Design the fixed half of a bayonet that holds a 0.8 kg sensor under a drone. Datum: the coupling's axis and the underside of the bracket it hangs from. Angles run from the aircraft's left toward its tail.

The bracket has three M3 screws from above, at radius 22.5 mm, at 105°, 225° and 345°.

The sensor carries a plate with three lugs, 4 mm thick, out to radius 21.5, with their outer corners rounded to 2.2 mm. When locked they stand at 30°, 150° and 270°, 9, 9 and 13 mm wide, with their undersides 10 mm below the bracket. A 35.6 mm guide ring rises 2 mm above them. Below them is a 35.9 mm spigot, and its shoulder is 16.1 mm below the bracket. The sensor enters 30° further round and turns back to lock against a stop. As it enters, a dimple on it faces 45°, where the user needs a matching mark.

Contacts and a latch work inside the bore. Worst pull: 173 N. Crews change sensors daily, in dust. 60 a year.

The mating sizes settle the height: 16 mm, with 6 mm ledges under the lugs, which leaves 0.1 mm to the sensor's shoulder. The bore is 36 mm, a close fit on the spigot.

I mill it from 6061-T6: bore, ledges and outline from above, the lugs' gaps from below. Anodising hardens the ledges against daily use. The lugs overlap them by 3.5 mm, about 95 mm² in all, so 173 N presses with only 2 MPa.

The gaps are 0.8 mm wider than the lugs and have a 1 mm bevel at the mouth, because the user works by feel. The wide lug fits only its own gap. Above the ledges the pockets end where the lugs reach their stops. Their outer corners have a 2.1 mm radius, for a 4 mm cutter.

The outside is an octagon, 52 mm across flats. It leaves 4 mm of wall outside the pockets, and the threads, 8 mm deep, stand in the solid parts between them. The mark is a 1.5 mm dimple in the flat at 45°.

The model, in CadQuery:

```python
"""Coupling socket. z runs up from its underside; the bracket's underside is at z = 16."""

import math
import cadquery as cq

OCTAGON, OCTAGON_H, OCTAGON_SCREW_DEPTH = 52, 16, 8
BAYONET_D = 36
LEDGE_T = 6
LUG_R = 21.5
BAYONET_TURN = 30
LUGS = ((30, 9), (150, 9), (270, 13))  # angle and width: the wide one lets the payload in one way only
LUG_PLAY = 0.8
LEAD_IN = 1
INDEX_ANGLE, INDEX_Z, INDEX_D, INDEX_DEPTH = 45, 3, 1.5, 0.2  # two dimples meet where the payload enters
OCTAGON_SCREW_R = 22.5


def polar(r, *angles):
    return [(r * math.cos(math.radians(a)), r * math.sin(math.radians(a))) for a in angles]


OCTAGON_SCREWS = polar(OCTAGON_SCREW_R, 105, 225, 345)


def radial_slot(angle, wide):
    return (
        cq.Workplane("XY")
        .transformed(rotate=(0, 0, angle))
        .center(15, 0)
        .rect(20, wide)
        .extrude(OCTAGON_H)
    )


def lug_way(swing):
    """The room in which the three lugs go up, or swing to their stops."""
    way = cq.Workplane("XY").circle(10).extrude(OCTAGON_H)  # joins the three ways inside the bore
    for angle, wide in LUGS:
        way = way.union(radial_slot(angle + BAYONET_TURN, wide + LUG_PLAY))
        if swing:
            way = way.union(radial_slot(angle, wide + 0.06))
            sector = [(0, 0), *polar(30, angle, angle + BAYONET_TURN)]
            way = way.union(cq.Workplane("XY").polyline(sector).close().extrude(OCTAGON_H))
    way = way.intersect(cq.Workplane("XY").circle(LUG_R + 0.5).extrude(OCTAGON_H))
    return (
        way.edges("|Z")
        .filter(lambda e: abs(math.hypot(e.Center().x, e.Center().y) - LUG_R - 0.5) < 0.01)
        .fillet(2.1)
    )


def dimple(r, angle, z):
    (x, y), = polar(1, angle)
    floor = r - INDEX_DEPTH
    return (
        cq.Workplane(cq.Plane(origin=(0, 0, z), xDir=(x, y, 0), normal=(0, 0, 1)))
        .polyline([
            (floor - 0.3 * INDEX_D, 0),
            (floor, INDEX_D / 2),
            (floor + 1, INDEX_D / 2),
            (floor + 1, 0),
        ])
        .close()
        .revolve(360, (0, 0), (1, 0))
    )


socket = (
    cq.Workplane("XY")
    .polygon(8, OCTAGON / math.cos(math.radians(22.5)))
    .extrude(OCTAGON_H)
    .rotate((0, 0, 0), (0, 0, 1), 22.5)
    .cut(cq.Workplane("XY").circle(BAYONET_D / 2).extrude(OCTAGON_H))
    .cut(lug_way(False))
)
socket = (
    socket.faces("<Z")
    .edges()
    .filter(lambda e: math.hypot(e.Center().x, e.Center().y) < LUG_R + 1)
    .chamfer(LEAD_IN)
)
socket = socket.cut(lug_way(True).translate((0, 0, LEDGE_T)))
socket = socket.cut(dimple(OCTAGON / 2, INDEX_ANGLE, INDEX_Z))
socket = socket.cut(
    cq.Workplane("XY", origin=(0, 0, OCTAGON_H))
    .pushPoints(OCTAGON_SCREWS)
    .circle(3 / 2)
    .extrude(-OCTAGON_SCREW_DEPTH)
)

result = socket
```
